A sheet-metal terminal box straddles the round steel barrel of an alternator. At shaft height each side panel needs one fixed point on the barrel, and this part is that point.

Measured from the shaft line, the barrel's skin is at 196 mm and the panel's inner face at 218.5 mm. The panel is 1.5 mm thick, with a 5.5 mm hole for an M5 x 10 screw that comes from outside, square to the panel. Space around the point is free for 25 mm, except below: there the panel's lower edge turns in, 10.5 mm under the screw's axis, with an inside bend radius of 1.5 mm, and runs to just over 1 mm from the barrel.

The heavier panel weighs about 3 kg and hangs on nine screws, so allow 50 N at this one, in any direction, with constant shaking at 25 and 50 Hz. The panel comes off for service. The barrel is steel and is painted after everything is on it. Two per set make 600 a year.

The gap to fill is 218.5 - 196 = 22.5 mm, and that is the part's length. A piece of 20 mm round S235 bar, sawn to length, chamfered and drilled, needs no tool of its own. It is welded to the barrel and coated with it, so it cannot get lost when the panel is off.

The M5 thread runs right through, which avoids a blind hole. The screw passes 1.5 mm of panel and has 8.5 mm left in the thread, more than one and a half diameters.

The foot is cut square although the barrel is round. Over the bar's 10 mm radius the skin falls away by only 10² / (2 x 196) = 0.26 mm, which the weld bridges. A bead under the bar would hit the panel's turned-in edge, which passes only 0.5 mm below it, so the weld runs round the top and sides and leaves out the lowest third. The 20 mm diameter also gives the panel a broad seat round its 5.5 mm hole. A thicker bar would hit the panel's turned-in edge, and even this one needs its rim broken where the panel bends. A sharp rim would reach 10 mm below the axis, but the panel is flat only to 10.5 - 1.5 = 9 mm, so the rim would stand 1 mm into the bend and hold the panel off its seat. The outer end therefore has a chamfer of 1.5 mm at 45 degrees, which leaves a seat 17 mm across. That seat ends 8.5 mm below the axis, 0.5 mm short of the bend.

CAD program (CadQuery, mm):

```python
"""Panel standoff.

The origin is on the screw's axis at the panel's inner face, RING_D / 2 from the shaft line.
Z points outward, so the foot on the barrel is at z = -22.5.
"""

import cadquery as cq

BARREL_D = 392
RING_D = 437
POST_D = 20
RIM_CHAMFER = 1.5  # keeps the outer end clear of the panel's bend


def make_standoff(length, thread):
    bar = cq.Workplane("XY").circle(POST_D / 2).extrude(-length)
    bar = bar.faces(">Z").edges().chamfer(RIM_CHAMFER)
    return bar.faces(">Z").workplane().hole(thread)


result = make_standoff((RING_D - BARREL_D) / 2, 5)
```
